Two antechamber doors, mirror images in their motion, each hang on a beam that swings by hand about a horizontal pivot and then hooks on to a catch. Along the beam from the pivot, a push rod that carries the door passes through at 229 mm and an 18 mm catch pin stands at 458 mm, which the beam meets sideways and stops against. Pivot and push rod run in pressed-in bushes, 23 mm outside and 40 long. Friction washers bear on the beam's two faces, 44 and 84 mm from the door's flange, and the catch pin's head lies just beyond the outer face. At 191 and 267 mm, two M6 screws hold the door's clamping cylinder, which pulls the beam away from the flange with 1180 N. The weight of beam and door must be held by friction at the pivot, so it should be low. The yearly need is 24.

When the cylinder clamps, the beam is held at pivot and catch and pulled outward between them. I mill it from 6061 bar, 36 mm wide and 40 deep in the direction of the pull, which is also the bushes' length.

The weakest place is the middle bush's bore, where 13 mm of width remains: 590 N x 191 mm / 3467 mm³ is about 32 MPa, low for this alloy.

Two pockets, 140 x 30 mm and 30 deep, go in from one edge. They leave a 5 mm flange at each face, where bending needs the metal. They save 0.67 kg and take 1.5 N m off what the friction has to hold.

The hook is a 20 mm slot, open on the edge opposite the pockets, and its round end stops on the pin. Everything is symmetrical about mid-depth, so the beam turned over fits the mirrored door. Beyond the pivot it runs on for 95 mm.

CAD program (build123d, mm):

```python
"""Swing beam. From its pivot along x, with z = 0 at mid-depth, 64 from the door's flange; turned over, it serves the other door."""

from build123d import *

RIGHT = (1, 0, 0)
BACK = (0, 1, 0)
UP = (0, 0, 1)
SIDES = (-1, 1)
CUT = Mode.SUBTRACT
CLEAR = {3: 3.4, 4: 4.5, 5: 5.5, 6: 6.6, 8: 9, 10: 11, 12: 13}
SWING_R = 229
BEAM_H = 40
BEAM_W = 36
STOOL_SCREW = 38
CATCH_D = 18
BEAM_TAIL = 95
BEAM_NOSE = 28
SWING_BUSH_D = 23
BEAM_POCKETS, BEAM_POCKET, BEAM_POCKET_DEPTH = (105, 355), (140, 30, 9), 30  # from the edge at -y; the hook opens at +y


def at(origin, z=UP, x=None):
    return Location(Plane(origin=origin, z_dir=z, x_dir=x or (BACK if abs(Vector(z).X) > 0.999 else RIGHT if abs(Vector(z).X) < 1e-9 else UP)))


def pegs(d, starts, way, length, mode=Mode.ADD):
    with Locations(*[at(p, way) for p in starts]):
        Cylinder(d / 2, length, align=(Align.CENTER, Align.CENTER, Align.MIN), mode=mode)


def drill(d, starts, way, depth):
    pegs(d, starts, way, depth, CUT)


def outline(points, plane=Plane.XY):
    """A closed sketch through (u, v), or (u, v, radius) for a round corner."""
    with BuildSketch(plane) as sketch:
        Polygon(*[p[:2] for p in points], align=None)
        for u, v, r in [p for p in points if len(p) == 3 and p[2]]:
            fillet(sketch.vertices().sort_by_distance((u, v, 0))[0], r)
    return sketch.sketch


def oblong(w, h, r=0, u=0, v=0):
    return [(u - w / 2, v - h / 2, r), (u + w / 2, v - h / 2, r), (u + w / 2, v + h / 2, r), (u - w / 2, v + h / 2, r)]


def slab(points, start, end, plane=Plane.XY, mode=Mode.ADD):
    extrude(outline(points, plane.offset(start)), amount=end - start, dir=plane.z_dir, mode=mode)


def slots(centres, length, width, start, end, plane=Plane.XY, angle=0):
    with BuildSketch(plane.offset(start)) as sketch:
        with Locations(*centres):
            SlotOverall(length, width, rotation=angle)
    extrude(sketch.sketch, amount=end - start, dir=plane.z_dir, mode=CUT)


half = BEAM_H / 2
with BuildPart() as beam:
    slab([(-BEAM_TAIL, -BEAM_W / 2, 12), (2 * SWING_R + BEAM_NOSE, -BEAM_W / 2, 4), (2 * SWING_R + BEAM_NOSE, BEAM_W / 2, 4), (-BEAM_TAIL, BEAM_W / 2, 12)], -half, half)
    drill(SWING_BUSH_D, [(x, 0, -half) for x in (0, SWING_R)], UP, BEAM_H)
    drill(CLEAR[6], [(SWING_R + s * STOOL_SCREW, 0, -half) for s in SIDES], UP, BEAM_H)
    slots([(2 * SWING_R, BEAM_W - CATCH_D / 2)], 2 * BEAM_W, CATCH_D + 2, -half, half, angle=90)  # hook
    for x in BEAM_POCKETS:
        slab(oblong(*BEAM_POCKET, x), BEAM_W / 2 - BEAM_POCKET_DEPTH, BEAM_W / 2, Plane.XZ, CUT)

result = beam.part
```
